Lugs in pairs join a tilt cylinder to the back of an implement plate, and each lug takes half the load. The cylinder's eye is 40 mm wide and 56 mm across and turns on a 30 mm pin with a 46 mm head. The pin's axis is 88 mm behind the plate's rear face, and the lug is welded to that face at the same height. The pair stands 42 mm apart inside. A stalled cylinder pushes 62 kN toward the plate, slanting downward at 16 to 46 degrees from square as the plate tilts. The place is wet and dirty. At four per machine, 80 are needed a year.

A flat tapered plate carries this load directly, so the lug is laser-cut from 12 mm S355. The pin hole is drilled and reamed in line after welding, so both lugs of a pair share one axis.

Each lug takes 31 kN. On a 30 mm pin that is 86 MPa of bearing pressure. The end has a 30 mm radius, which leaves 15 mm of metal round the hole and supports the whole pin head.

The foot is the highly stressed place. At the steepest angle, 22 kN acts across the lug on an 88 mm lever, or 2.0 kN m. A foot 72 mm high has a modulus of 10,400 mm³, which gives 190 MPa; the direct push adds 25 MPa. The edges run straight from the round end to the foot, so depth grows with the bending moment.

The model, in CadQuery:

```python
"""Plate lug, lying flat. x runs forward and y up from the vehicle's origin: the plate's rear face is at x = PLATE_X, the pin's axis at EYE_AT."""

import math
import cadquery as cq

PIN_D = 30
EYE_AT = (1420, 287)
LUG_T = 12
LUG_R = 30
PLATE_X = 1508

x, y = EYE_AT
run = PLATE_X - x
# direction from the eye to the point where the upper flank touches its round
normal = math.atan2(36, run) + math.acos(LUG_R / math.hypot(run, 36))
touch_x = x + LUG_R * math.cos(normal)
touch_y = LUG_R * math.sin(normal)

result = (
    cq.Workplane("XY")
    .moveTo(PLATE_X, y - 36)
    .lineTo(PLATE_X, y + 36)
    .lineTo(touch_x, y + touch_y)
    .threePointArc((x - LUG_R, y), (touch_x, y - touch_y))
    .close()
    .moveTo(x, y)
    .circle(PIN_D / 2)
    .extrude(LUG_T / 2, both=True)
)
```
